In a light robot arm, a mitre gear on a 6 mm shaft along the forearm turns the wrist. This part carries that shaft's two flanged bearings (6 × 13 × 5, flange 15 × 1.1). We make two a year.

Measure back from the wrist axis, along the shaft. The gear's shim ends at 13.5 mm and the shaft's shoulder stands at 35.9 mm; the bearing stack goes between them with 0.2 mm of end play. The forearm's two side plates have inner faces 42 mm apart. Each has two 3.4 mm holes at 24.6 mm, 6.5 mm above and below the shaft.

The teeth push sideways with up to 250 N, 6.8 mm behind the wrist axis. The wrist's yoke is 20 mm thick, centred on its axis. It must swing 105° up and down and meet a hard stop about 3° later. A small reed switch with one M2 screw sits on top, 20.1 mm back and 10 mm right of the shaft.

The stack length settles the thickness: 22.4 mm between the faces, less two 1.1 mm flanges and 0.2 mm of play, leaves 20 mm. The part is milled from 6061 on all faces, because that play depends on them.

One bore of 12.99 mm runs straight through, so both seats are in line from a single cut. The flanges stop on the end faces. The bearings' centres are then 17.2 mm apart with the teeth 9.2 mm beyond the front one, which carries 250 × 26.4 / 17.2 = 384 N at peak.

The height does a second job. At 25 mm, the front edges lie 14.6 mm behind the wrist axis and 12.5 mm above and below it, where the yoke's flat side lands on them at 108°. No separate stop is needed.

The block fills the 42 mm between the plates and has two M3 threads in each end, 6.5 mm deep, plus an M2 thread on top for the switch.

CAD program (CadQuery, mm):

```python
"""Pinion block. Its two bearings take the mitre gears' tooth force off the gearhead.

The origin is on the shaft's axis in the rear face, 34.6 mm behind the wrist axis. z points forward to the wrist, y up and x left.
"""

import cadquery as cq

PITCH = {2: 0.4, 3: 0.5, 4: 0.7, 5: 0.8, 6: 1, 10: 1.5}  # ISO metric coarse; screws without a lock nut are set with threadlocker
BEARINGS = {"F6000": (10, 26, 8, 28, 2, 15, 20), "F6800": (10, 19, 5, 21, 1, 13, 6), "F688": (8, 16, 5, 18, 1.1, 10.6, 4), "F686": (6, 13, 5, 15, 1.1, 8.2, 3)}
SEAT_FIT = 0.01
SEATS = {size: sizes[1] - SEAT_FIT for size, sizes in BEARINGS.items()}
LEAD_IN = 0.4
FORE_IN = 21
MOTOR_BLOCK_H = 25
MOTOR_BLOCK_SCREW = 6.5
PINION_BLOCK_T = 20
WRIST_SWITCH = (14.5, -10)
Y = (0, 1, 0)
SIDES = (1, -1)


def at(point, axis):
    """A place whose z points along axis."""
    return cq.Plane(origin=point, normal=axis).location


def corners(length, width):
    return [(a * length / 2, b * width / 2) for a in SIDES for b in SIDES]


def tapped(place, d, depth):
    """A tapped hole, with its tap drill that ends in the drill's point."""
    drill = d - PITCH[d]
    drill_depth = depth + 2 * PITCH[d]
    hole = (
        cq.Workplane("XZ")
        .polyline([
            (0, 0),
            (d / 2, 0),
            (d / 2, -depth),
            (drill / 2, -depth),
            (drill / 2, -drill_depth),
            (0, -drill_depth - 0.3 * drill),
        ])
        .close()
        .revolve(360, (0, 0, 0), (0, 1, 0))
    )
    return cq.Workplane(obj=hole.val().moved(place))


block = (
    cq.Workplane("XY")
    .box(2 * FORE_IN, MOTOR_BLOCK_H, PINION_BLOCK_T, centered=(True, True, False))
    .faces(">Z")
    .workplane(origin=(0, 0, PINION_BLOCK_T))
    .hole(SEATS["F686"])
    .edges("%CIRCLE")
    .chamfer(LEAD_IN)
)
for x, y in corners(2 * FORE_IN, 2 * MOTOR_BLOCK_SCREW):
    block = block.cut(tapped(at((x, y, PINION_BLOCK_T / 2), (x, 0, 0)), 3, 6.5))
block = block.cut(tapped(at((WRIST_SWITCH[1], MOTOR_BLOCK_H / 2, WRIST_SWITCH[0]), Y), 2, 4))

result = block
```
